Air drawn into a benchtop chiller drags a foam filter, 340 mm high and 12 mm thick, away from the back of the grille that it lies on, so a rail along each upright edge must hold it, yet let the user take it out by hand each month and put it back damp. Each rail sits on three M4 studs in a vertical line, 150.5 mm apart; from this line the filter's edge lies 9.5 mm inwards, and the bend of the grille's side begins 6.6 mm outwards. Fasteners 7 mm across flats clamp the rail on the studs, and spring catches 10 mm wide close round the outer two; the same part serves left and right, which makes 3,000 a year.

A Z-shaped strip does this with two bends: a foot on the studs, a web beside the filter and a lip over its edge. The lip leaves 9 mm for 12 mm of foam. It squeezes the edge by a quarter, which holds the filter and keeps dusty air from slipping round it. It covers 9 mm of foam, little enough to work the soft edge out by hand.

The web's outer face stands 7.9 mm inside the stud line, clear of the fasteners and of the catches, which reach 5 mm. On its other side it leaves the filter 0.4 mm. The foot ends 6 mm outside the line, just before the grille's bend, so it lies flat.

The rail is as long as the filter, and its three 5 mm holes are symmetrical about the middle, so turned end for end it fits the other side. It is laser-cut and folded from 1.21 mm galvanised steel; the zinc matters because the foam returns damp.

CAD program (build123d, mm):

```python
"""Filter rail."""

from build123d import *

T = 1.21
CLEAR = 5
STUD_X, STUD_PITCH = 111.5, 150.5
FILTER, FILTER_GAP, RAIL_X = (204, 340, 12), 9, 103


def pierce(seats, d=CLEAR, reach=5):
    with Locations(*seats):
        Cylinder(d / 2, 2 * reach, mode=Mode.SUBTRACT)


def strip(plane, points, width, t=T, r=T):
    """A bent strip, by the corners of its middle line on plane."""
    with BuildPart() as bent:
        with BuildSketch(plane):
            with BuildLine():
                FilletPolyline(*points, radius=r + t / 2)
            trace(line_width=t)
        extrude(amount=width / 2, both=True)
    return bent.part


web, lip = RAIL_X - STUD_X, FILTER_GAP + T / 2
with BuildPart() as rail:
    add(strip(Plane.XZ, [(6, T / 2), (web, T / 2), (web, lip), (web - 10, lip)], FILTER[1]))
    pierce(GridLocations(0, STUD_PITCH, 1, 3).locations)

result = rail.part
```
